A small gearmotor drives a robot's wrist by a toothed belt, and the belt has to be tensioned by moving the motor. Please design what holds the motor and slides.

Zero is the wrist pulley's axis; distances run back along the arm, in mm. The motor's axis is nominally at 110 and must move 3 nearer and 1.5 farther. Your piece lies on a flat floor with M3 threads at 80 and 89.5 on the centre line. The pocket is 32 wide, with a round end centred at 111.5.

The motor comes from below, with a 13 pilot 1.5 high and two M2.5 threads 9.5 to either side of its axis. Its pulley, 22 across, turns 4 above the floor. The belt's two runs are 18.6 apart inside, and the locking screws must be reachable between them.

The motor's torque is about 0.11 N m. One per robot, 20 a year.

Only 4 mm separate the floor from the pulley, so this is a flat plate, 2.5 mm thick, laser-cut from 5052-H32. That leaves 1.5 mm under the pulley. The motor's screws are countersunk for the same reason.

A disc of 31 mm holds the motor, with a 13.5 mm hole for its pilot. It has 0.5 mm of room on each side in the pocket. From it a tongue 12 mm wide runs forward between the belt's runs, where a key reaches the locking screws.

Both M3 screws share one slot, 3.4 mm wide. They stand 9.5 mm apart and the motor travels 4.5 mm, so the slot is 14 mm long between its end centres. Two screws in one slot also keep the plate from twisting as it slides. The load is small: 0.11 N m at a pulley radius of 9.5 mm is 12 N of belt pull.

CAD program (CadQuery, mm):

```python
"""Motor carrier. It slides on the pocket's floor with the wrist motor, and is locked by two screws inside the belt.
y runs back from the wrist pulley's axis; x points up out of the pocket, whose floor (CHEEK_FLOOR) is at x = 58."""

import cadquery as cq

CLEARANCE = {2: 2.4, 2.5: 2.9, 3: 3.4, 4: 4.5, 5: 5.5, 6: 6.6, 8: 9}
LID_T = 2.5

BELT_TAKE_UP = (-3, 1.5)
CHEEK_FLOOR = 58
WRIST_BELT = 110
WRIST_MOTOR_SCREWS = [(WRIST_BELT, 19 / 2), (WRIST_BELT, -19 / 2)]
CARRIER_SCREWS = [(80, 0), (89.5, 0)]

floor = cq.Workplane("YZ", origin=(CHEEK_FLOOR, 0, 0))
arm_end = CARRIER_SCREWS[0][0] - 5
arm = (
    floor.center((arm_end + WRIST_BELT) / 2, 0)
    .rect(WRIST_BELT - arm_end, 12)
    .extrude(LID_T)
    .edges("|X and <Y")
    .fillet(2)
)

ends = [y - shift for (y, z), shift in zip(CARRIER_SCREWS, reversed(BELT_TAKE_UP))]
carrier = (
    floor.center(WRIST_BELT, 0)
    .circle(31 / 2)
    .extrude(LID_T)
    .union(arm)
    .edges("|X")
    .filter(lambda e: CARRIER_SCREWS[1][0] < e.Center().y < WRIST_BELT)
    .fillet(3)
    .faces(">X")
    .workplane(origin=(0, 0, 0))
    .pushPoints([(WRIST_BELT, 0)])
    .hole(13.5)
    .faces(">X")
    .workplane(origin=(0, 0, 0))
    .pushPoints([(sum(ends) / 2, 0)])
    .slot2D(ends[1] - ends[0] + CLEARANCE[3], CLEARANCE[3])
    .cutThruAll()
    .faces(">X")
    .workplane(origin=(0, 0, 0))
    .pushPoints(WRIST_MOTOR_SCREWS)
    .cskHole(CLEARANCE[2.5], 2.24 * 2.5, 90)
)

result = carrier
```
